A clockwork barrel holds a coiled mainspring with a keyhole-shaped eye at each end. One hook anchors the inner end to the arbor, another the outer end to the barrel wall.

- Spring strip: 0.28 mm thick. The eye's wide part passes 3.5 mm and its narrow part fits round 2.7 mm. Between the two, as drawn, it narrows to about 2.2 mm.
- Both seats have a reamed 2.0 mm hole. The barrel wall is 1.6 mm thick, and nothing may stand out beyond it. The arbor's core is 7 mm across.
- The next coil lies 1.2 mm from the seat.
- Fully wound, the spring gives 144 N mm, which is 41 N at the arbor.
- The strip must not slip off when the spring is let down.
- Needed: 80 a year.

A headed stud suits both ends, so one turned piece in 42CrMo4 does both jobs.

The 3.4 mm head passes the wide part of the eye. The strip then slides onto a 2.6 mm neck, where the head overhangs it by 0.4 mm all round and keeps it on when slack. The eye's 2.2 mm throat is 0.4 mm too narrow for this neck, so the spring's designer is asked for a straight slot, 2.7 mm wide, between the two parts of each eye. The neck is 0.65 mm long for a 0.28 mm strip, so the spring can settle flat. Neck and head together rise 1.05 mm in the barrel, under the next coil at 1.2 mm.

The arbor sets the neck's length. The round core falls away by 3.5 − √(3.5² − 1.3²) = 0.25 mm at the neck's edge, where the strip pulls. A 0.4 mm neck standing on top of the core would meet only about 0.05 mm of the strip's thickness there, and the strip could wedge underneath. The arbor's designer is therefore asked for a flat-bottomed recess round the hole, 2.7 mm across and 0.25 mm deep. The neck's foot then lies level with the core at that edge and meets the whole thickness of the strip, while 0.65 − 0.25 = 0.4 mm of neck still stands above the top of the core.

The shank is a press fit, with a tapered lead to start it. It is turned to 2.015 mm for a 2.0 mm hole: a press fit of this size takes 0.01 to 0.02 mm, and 0.04 mm would gall or tear the hole. At 1.5 mm long it ends inside the 1.6 mm wall. Shear is light: 41 N / 3.2 mm² = 13 MPa. The shank's diameter therefore follows the hole, not the load.

The part in CadQuery (millimetres):

```python
"""Spring hook."""

import cadquery as cq

HOOK_SHANK_D, HOOK_SHANK_L, HOOK_NECK_D, HOOK_NECK_L, HOOK_HEAD_D, HOOK_HEAD_T = 2, 1.5, 2.6, 0.65, 3.4, 0.4
HOOK_PRESS = 0.015  # what the shank's diameter has over its reamed hole

HOOK_PROFILE = [(0, -HOOK_SHANK_L), (HOOK_SHANK_D / 2 - 0.15, -HOOK_SHANK_L), ((HOOK_SHANK_D + HOOK_PRESS) / 2, 0.3 - HOOK_SHANK_L), ((HOOK_SHANK_D + HOOK_PRESS) / 2, 0), (HOOK_NECK_D / 2, 0), (HOOK_NECK_D / 2, HOOK_NECK_L),
                (HOOK_HEAD_D / 2, HOOK_NECK_L), (HOOK_HEAD_D / 2, HOOK_NECK_L + HOOK_HEAD_T), (0, HOOK_NECK_L + HOOK_HEAD_T)]

result = cq.Workplane("XZ").polyline(HOOK_PROFILE).close().revolve(360, (0, 0), (0, 1))
```
